Wires pass through the middle of a robot joint whose hollow motor shaft spins at up to 3200 rpm. A tube fixed to the slow output must shield them.

z = 0 is the end face of the output's pilot, with z toward the joint's cap.

- The pilot has a 30 mm bore, 48 mm deep from z = 0. The tube is fixed there.
- The motor shaft's bore is 35 mm from z = 17 to 139.
- A 30 mm bore ball bearing sits in the shaft at z = 139 to 143, and a 30 mm lip seal at 143 to 147. The seal and the bearing's outer ring turn with the shaft, the inner ring with the tube.
- An encoder ring with a 30 mm bore is clamped on the tube at z = 148 to 156.
- A circuit board lies at z = 158.6.
- Seven wires go through, and so does a 19 × 10 mm plug.
- Only drag from bearing and seal loads the tube. Grease is present outside it.
- Quantity: 240 a year.

The bore comes first. The plug's diagonal is 21.5 mm, and a 26 mm bore passes it. Outside, a 31 mm body leaves 2 mm all round inside the spinning shaft.

Drawn 6061 tube already has nearly this shape, so only its ends are turned. The lower end is 29.96 mm in diameter and 46 mm long, to be bonded into the pilot. The 31 mm body forms a shoulder that sets the tube's height at z = 0.

The upper end measures 29.99 mm over a steel sleeve from z = 138 to 156, for bearing, seal and encoder ring. Its step stops 1 mm short of the bearing, so the tube doesn't load the bearing endwise.

At 3200 rpm the seal's lip rubs at π × 0.030 × 53 = 5 m/s. Above 4 m/s a lip seal needs a seat of about 55 HRC. Bare 6061 has only about 95 HB, so the lip would wear a groove in it and let grease past. The upper end is therefore turned to 27.96 mm, and a steel sleeve of 28 mm bore, 18 mm long and hardened to at least 55 HRC, is bonded on against the step and plunge-ground to 29.99 mm. That leaves 1 mm of aluminium under the sleeve. The sleeve has 0.3 mm chamfers, in its bore at the step and outside at its top. It is a piece of its own, and the program builds the tube that it goes on. The lip's seat is still to be tested.

The part in FreeCAD (millimetres):

```python
"""Large cable tube. Shields the wires from the rotor; its free end runs in a bearing and a seal, and carries the output's code ring, all on a hardened sleeve, which is a separate piece. The brief's z = 0 is z = 58 here."""

import FreeCAD as App
import Part
from FreeCAD import Vector

PLAY = 0.04
SLEEVE_BORE = 28  # of the hardened steel sleeve that is bonded onto the upper end, then ground to 29.99 outside
SHIM = 0.5
SHIELD_SPIGOT, ROTOR_BEARING_W, SPRING_H, LEDGE = 3, 7, 1.5, 2.5
TUBE_BEARING_W = 4
STANDOFF = 10
RING_HUB, RING_DISC, RING_COLLAR, READ_HEAD, READ_GAP = 5, 1.5, 8, 1.2, 0.8  # the code rings and the heads that read them

# z runs from the face that the output bolts to (0) toward the cap
bearing, bearing_z, disc = (100, 150, 20), 20, 7.5
boss_h = 10
shield_top = 116
stack, overhang = 30, 6.5
brake_h = 23
tube_d, tube_bore, tube_seal = 30, 26, (37, 4)

bearing_top = bearing_z + bearing[2]
disc_z = bearing_top + SHIM
cup_z = disc_z + disc
pilot_top = cup_z + boss_h
stack_z = shield_top + SHIELD_SPIGOT + 1.5 + overhang
rear_z = stack_z + stack + overhang + 2
case_top = rear_z + ROTOR_BEARING_W + SPRING_H + LEDGE
brake_top = case_top + brake_h
ring_z = brake_top + 0.5
shaft_top = ring_z + RING_HUB
tube_seal_z = shaft_top - tube_seal[1]
tube_bearing_z = tube_seal_z - TUBE_BEARING_W
reader_z = brake_top + STANDOFF
track_z = reader_z - READ_HEAD - READ_GAP


def half_section(*corners):
    """Half the section of a round piece from (diameter, z); a third value is the corner's chamfer."""
    points = [Vector(d / 2, 0, z) for d, z, *_ in corners]
    outline = []
    for i, (d, z, *edge) in enumerate(corners):
        corner = points[i]
        if edge:
            for neighbour in (points[i - 1], points[(i + 1) % len(points)]):
                outline.append(corner + (neighbour - corner).normalize() * edge[0])
        else:
            outline.append(corner)
    return Part.Face(Part.makePolygon(outline + [outline[0]]))


low, seat_z, top = bearing_z / 2 + 2, tube_bearing_z - 1, track_z - RING_DISC + RING_COLLAR
section = half_section((tube_bore, low, 0.3), (tube_d - PLAY, low, 0.3), (tube_d - PLAY, pilot_top), (tube_d + 1, pilot_top), (tube_d + 1, seat_z),
                       (SLEEVE_BORE - PLAY, seat_z), (SLEEVE_BORE - PLAY, top, 0.3), (tube_bore, top, 0.3))
tube = section.revolve(Vector(0, 0, 0), Vector(0, 0, 1), 360)

result = tube
Part.show(result)
```
